This part closes the connector window at the back of a robot's base and carries the main socket outside and a circuit board and battery inside. The base must stay watertight to IP67.

Positions are from the window's centre, seen from outside, in mm.
- Base: window 128 x 52; M4 threads at x = 0 and ±69, y = ±32. A 1 mm rubber gasket lies between. The flat face is at least 153 wide and reaches 43 above and 46 below the centre.
- Socket: body needs an opening of 60 x 35 centred at x = −26; M4 screws at x = −67.5 and 15.5, y = ±16, reach 4 mm in.
- Board: M3 screws at x = 27 and 57, y = ±18, reach 4.4 mm in.
- Battery: M3 screws at x = 8.5, y = ±20.5, reach 3 mm in.
- Quantity: 1,500 a year.

Ten screws hold things to this plate, and any thread that broke through would be a leak path. So every thread is blind, and that sets the thickness. An M4 thread 5.05 mm deep, with the tap's run-out and the drill point, takes 7.05 mm. An 8 mm plate leaves 0.95 mm of metal under it.

Stainless steel stands wet cleaning without a coating, and its threads are strong at this short depth. The outline, 152 x 76 mm with 5 mm corners, and the 60 x 35 mm opening are laser cut. The outline leaves 6 to 7 mm from the fixing holes' centres to the edge and stays on the base's flat face. Drilling and tapping follow from both sides: socket threads outside, board and battery threads inside. Besides the socket's opening, only the six Ø4.5 mm fixing holes go right through, and they lie outside the window, over the gasket.

The model, in CadQuery:

```python
"""Connector plate."""

from math import radians, tan
import cadquery as cq

PITCH = {3: 0.5, 4: 0.7, 5: 0.8, 6: 1, 8: 1.25, 12: 1.75}
TAP_DRILL = {3: 2.5, 4: 3.3, 5: 4.2, 6: 5, 8: 6.8, 12: 10.2}
CLEAR = {3: 3.4, 4: 4.5, 5: 5.5, 6: 6.6, 8: 9, 12: 13.5, 16: 17.5}
PANEL_W, PANEL_H, PANEL_T = 152, 76, 8
PANEL_THREAD_L = {3: 5.2, 4: 5.05}  # blind, so that no thread leads into the sealed base
PANEL_SCREWS = [(x, y) for x in (-69, 0, 69) for y in (-32, 32)]
SOCKET_X = -26
SOCKET_W = 60
SOCKET_H = 35
SOCKET_SCREWS = [(SOCKET_X + x, y) for x in (-41.5, 41.5) for y in (-16, 16)]
POWER_BOARD_AT = (-42, 0)
POWER_BOARD_SCREWS = [(-15, -18), (15, -18), (-15, 18), (15, 18)]
BATTERY_AT = (-13.5, 0)
BATTERY_SCREWS = [(5, -20.5), (5, 20.5)]

# The face that looks the other way: y stays, x turns round.
BEHIND = cq.Plane(origin=(0, 0, 0), xDir=(-1, 0, 0), normal=(0, 0, -1))
DRILL_POINT = 140


def tapped_holes(face, spots, d, thread_l):
    """Blind tapped holes, each with its tap drill and drill point, going down from face."""
    drill_r = TAP_DRILL[d] / 2
    depth = thread_l + 2 * PITCH[d]
    hole = (
        cq.Workplane("XZ")
        .polyline([
            (0, 0),
            (d / 2, 0),
            (d / 2, -thread_l),
            (drill_r, -thread_l),
            (drill_r, -depth),
            (0, -depth - drill_r / tan(radians(DRILL_POINT / 2))),
        ])
        .close()
        .revolve(360, (0, 0), (0, 1))
        .val()
    )
    return cq.Workplane(face).pushPoints(spots).eachpoint(lambda loc: hole.moved(loc), True)


inside = [
    (at[0] + x, at[1] + y)
    for at, spots in ((POWER_BOARD_AT, POWER_BOARD_SCREWS), (BATTERY_AT, BATTERY_SCREWS))
    for x, y in spots
]

socket = (
    cq.Workplane("XY")
    .center(SOCKET_X, 0)
    .rect(SOCKET_W, SOCKET_H)
    .extrude(PANEL_T)
    .edges("|Z")
    .fillet(2.5)
)
clearance_holes = (
    cq.Workplane("XY")
    .pushPoints(PANEL_SCREWS)
    .circle(CLEAR[4] / 2)
    .extrude(PANEL_T)
)

plate = (
    cq.Workplane("XY")
    .rect(PANEL_W, PANEL_H)
    .extrude(PANEL_T)
    .edges("|Z")
    .fillet(5)
    .cut(socket)
    .cut(clearance_holes)
    .cut(tapped_holes(cq.Plane.XY((0, 0, PANEL_T)), SOCKET_SCREWS, 4, PANEL_THREAD_L[4]))
    .cut(tapped_holes(BEHIND, inside, 3, PANEL_THREAD_L[3]))
)

result = plate
```
